In a robot thumb, two links, one on each side of the drive, tie a crank to the thumb's base, so that the tip bends along with the thumb. This is the link for one side; 500 a year.

Datum: the first joint's centre, with x toward the second.

- First joint, at 0: takes a pressed bearing bush 3.02 mm outside.
- Second joint, at x = 59.4 mm: fixed on a 2.42 mm spigot, 0.8 mm long, with an M1.6 countersunk screw from outside, its 3 mm head flush.
- Across the thumb there is 2.2 mm of room between the drive's housing and a cover.
- With the thumb fully bent, a fixed corner comes to x = 40.7 mm, 1.39 mm to the left of the line from the first joint to the second, seen from outside.
- Pull: 90 N at most.
- Partly visible, and not painted.

With 2.2 mm of room this has to be a flat strip. I cut it by laser from 1.5 mm stainless 304, which needs no paint, and ream both eyes.

A straight bar 4 mm wide would run 0.61 mm into the fixed corner. So the link bows away from it, by 1.7 mm at most, and passes with about 0.9 mm to spare. The bow costs some bending: 90 N x 1.7 mm on a strip of 4 x 1.5 mm gives 38 MPa, plus 15 MPa of pull. Together that is 53 MPa, well under the steel's yield of about 200 MPa.

The first eye has a radius of 2.6 mm round its 3 mm hole. The second is smaller, with a radius of 2 mm, and its 2.4 mm hole presses on the spigot, so the spigot carries the pull and the screw only holds the link on. That hole is countersunk to 3.1 mm on the outer face only, which keeps the seat on the inner side.

CAD program (CadQuery, mm):

```python
"""Side link. From the anchor on the base to the crank pin; it bows away from the fixed corner."""

import math
import cadquery as cq

PIN = 2
LEAD_IN, DEBURR = 0.3, 0.1
EYE_R = 2
BUSHED_EYE_R = 2.6
BEND_LEAN = 37
THUMB_JOINT, THUMB_ANCHOR = (-2, 57), (-10.5, -1)
SIDE_LINK_T = 1.5
SIDE_LINK_BOW = (4.2, 41)
CRANK_SPIGOT = (2.4, 0.8)
LINK_SINK = 3.1
THUMB_CRANK = (6.4, -6.4)


def turned(point, degrees):
    c, s = math.cos(math.radians(degrees)), math.sin(math.radians(degrees))
    return (point[0] * c - point[1] * s, point[0] * s + point[1] * c)


def plus(a, b):
    return (a[0] + b[0], a[1] + b[1])


def belt(*wheels):
    """The outline of a belt that runs anticlockwise round wheels (u, v, radius); a negative radius is a hollow."""
    spans = []
    for (u0, v0, r0), (u1, v1, r1) in zip(wheels, wheels[1:] + wheels[:1]):
        a = math.atan2(v1 - v0, u1 - u0) - math.asin((r1 - r0) / math.hypot(u1 - u0, v1 - v0))
        out = (math.sin(a), -math.cos(a))
        spans.append(((u0 + out[0] * r0, v0 + out[1] * r0), (u1 + out[0] * r1, v1 + out[1] * r1)))
    path = cq.Workplane("XY").moveTo(*spans[0][0])
    for (_, end), (after, _) in zip(spans, spans[1:] + spans[:1]):
        path = path.lineTo(*end).tangentArcPoint(after, relative=False)
    return path.close()


THUMB_CRANK_AT = plus(THUMB_JOINT, turned(THUMB_CRANK, BEND_LEAN))

SIDE_LINK_L = math.dist(THUMB_ANCHOR, THUMB_CRANK_AT)

lean = math.degrees(math.atan2(THUMB_CRANK_AT[1] - THUMB_ANCHOR[1], THUMB_CRANK_AT[0] - THUMB_ANCHOR[0]))
x, y = turned((SIDE_LINK_BOW[0] - THUMB_ANCHOR[0], SIDE_LINK_BOW[1] - THUMB_ANCHOR[1]), -lean)

link = belt(
    (0, 0, BUSHED_EYE_R), (x, y + 20, 20 + EYE_R), (SIDE_LINK_L, 0, EYE_R), (x, y + 20, EYE_R - 20)
).extrude(SIDE_LINK_T)

# each eye is countersunk from the lower and the upper face
result = (
    link
    .faces("<Z").workplane(origin=(0, 0, 0)).cskHole(PIN + 1, PIN + 1 + 2 * LEAD_IN, 90)
    .faces(">Z").workplane(origin=(0, 0, 0)).cskHole(PIN + 1, PIN + 1 + 2 * LEAD_IN, 90)
    .faces("<Z").workplane(origin=(SIDE_LINK_L, 0, 0)).cskHole(CRANK_SPIGOT[0], CRANK_SPIGOT[0] + 2 * DEBURR, 90)
    .faces(">Z").workplane(origin=(SIDE_LINK_L, 0, 0)).cskHole(CRANK_SPIGOT[0], LINK_SINK, 90)
)
```
